Please design the plate that hangs a stepper motor on the end of a linear stage's base. The motor drives a ball screw through a rigid coupling, and that coupling must be free to centre the motor: allow the plate 0.2 mm of movement in every direction until it is fixed.

Datum: base end face x = 0, machine bed z = 0, centreline y = 0.

- Base end: 42 wide, 23.5 high; M4 threads at y = ±16.5, z = 10; 3 mm dowels standing 4 mm proud at y = ±18.2, z = 4.
- Motor: NEMA 17, axis at z = 41, mounting face at x = 6.5. Pilot 22 × 2, four M3 threads 4.5 deep on a 31 square, body up to 42.3 square, 0.37 kg, 0.52 N m.
- Owners' adapters: four M4 on a 47.14 square about the same axis, from the motor's side.

Stay within 65 wide and 80 high. Yearly need: 1,200.

Location is deliberately loose on one side of this plate and close on the other. Toward the base, the dowel holes are 3.4 mm, which gives 0.2 mm all round the pins, and the M4 screws have 4.5 mm holes. Once tight, the two screws hold by friction: about 2 × 3,000 × 0.15 = 900 N, far above the motor's weight.

Toward the motor, a 22 mm bore takes the pilot. The motor stands in a pocket 1.5 mm deep and 42.8 mm square, which clears the largest body, so the pilot alone centres it.

The plate is 8 mm thick, leaving 6.5 mm in the pocket. Counterbores 4 mm deep let M3 × 6 screws enter the motor by 3.5 mm, short of the thread's end. The 47.14 mm square of M4 holes sets the width of 55 mm.

It is milled from 6061-T6 flat bar in two set-ups, with pilot bore and dowel holes in the same one, then tumbled and black anodised.

CAD program (CadQuery, mm):

```python
"""Motor plate."""

import cadquery as cq

AXIS_Z = 41
EDGE = 0.3                      # broken edges and hole mouths
LEAD_IN = 0.5                   # mouths of seats
M3_CLEAR = 3.4
M3_SINK = 6
M4 = 4
M4_CLEAR = 4.5
M4_SINK = 7.4
DOWEL_D = 3
DOWEL_FLOAT = 0.2                           # all round the dowels in the motor plate: the rigid coupling centres the motor before the plate is screwed tight
DOWEL_DRILL = 5.2
END_DOWELS = [(-18.2, 4), (18.2, 4)]
PORT_Y, PORT_Z = 16.5, 10
PLATE_SINK = 4.4
PLATE_W, PLATE_T, PLATE_R = 55, 8, 2
PLATE_BOTTOM, PLATE_TOP = 1, AXIS_Z + PLATE_W / 2
POCKET_W, POCKET_DEPTH, POCKET_R = 42.8, 1.5, 3.5   # clears a NEMA 17 face of 42.3: the pilot alone centres the motor
NEMA17, NEMA23 = 31, 47.14      # hole squares
PILOT_D = 22
MOTOR_SINK = 4
DOWEL_ROOM_D = DOWEL_D + 2 * DOWEL_FLOAT
PORTS = [(-PORT_Y, PORT_Z), (PORT_Y, PORT_Z)]


def dowel_room(y, z):
    """The room of a dowel in the face at x = 0, with a drill's point."""
    radius = DOWEL_ROOM_D / 2
    return (
        cq.Workplane("XY", origin=(0, y, z))
        .polyline([
            (0, 0),
            (0, radius + EDGE),
            (EDGE, radius),
            (DOWEL_DRILL, radius),
            (DOWEL_DRILL + 0.182 * DOWEL_ROOM_D, 0),
        ])
        .close()
        .revolve(360, (0, 0), (1, 0))
    )


plate = (
    cq.Workplane("YZ", origin=(0, 0, (PLATE_BOTTOM + PLATE_TOP) / 2))
    .rect(PLATE_W, PLATE_TOP - PLATE_BOTTOM)
    .extrude(PLATE_T)
    .edges("|X").fillet(PLATE_R)
    .faces("<X or >X").edges().chamfer(EDGE)
)

# the motor stands in this pocket
front = cq.Workplane("YZ", origin=(PLATE_T, 0, AXIS_Z))
pocket = cq.Sketch().rect(POCKET_W, POCKET_W).vertices().fillet(POCKET_R)
plate = plate.copyWorkplane(front).placeSketch(pocket).cutBlind(-POCKET_DEPTH)
mouth = plate.faces(">X").val().innerWires()[0]
plate = plate.newObject(mouth.Edges()).chamfer(EDGE)

plate = (
    plate
    # NEMA 17 pilot, H7
    .copyWorkplane(cq.Workplane("YZ", origin=(PLATE_T - POCKET_DEPTH, 0, AXIS_Z)))
    .pushPoints([(0, 0)])
    .cskHole(PILOT_D, PILOT_D + 2 * LEAD_IN, 90)
    .copyWorkplane(cq.Workplane("ZY", origin=(0, 0, AXIS_Z)))
    .rarray(NEMA17, NEMA17, 2, 2)
    .cboreHole(M3_CLEAR, M3_SINK, MOTOR_SINK)
    # spare M4 on the NEMA 23 square
    .copyWorkplane(front)
    .rarray(NEMA23, NEMA23, 2, 2)
    .cskHole(M4, M4 + 2 * EDGE, 90)
    .copyWorkplane(cq.Workplane("YZ", origin=(PLATE_T, 0, 0)))
    .pushPoints(PORTS)
    .cboreHole(M4_CLEAR, M4_SINK, PLATE_SINK)
)

for y, z in END_DOWELS:
    plate = plate.cut(dowel_room(y, z))

result = plate
```
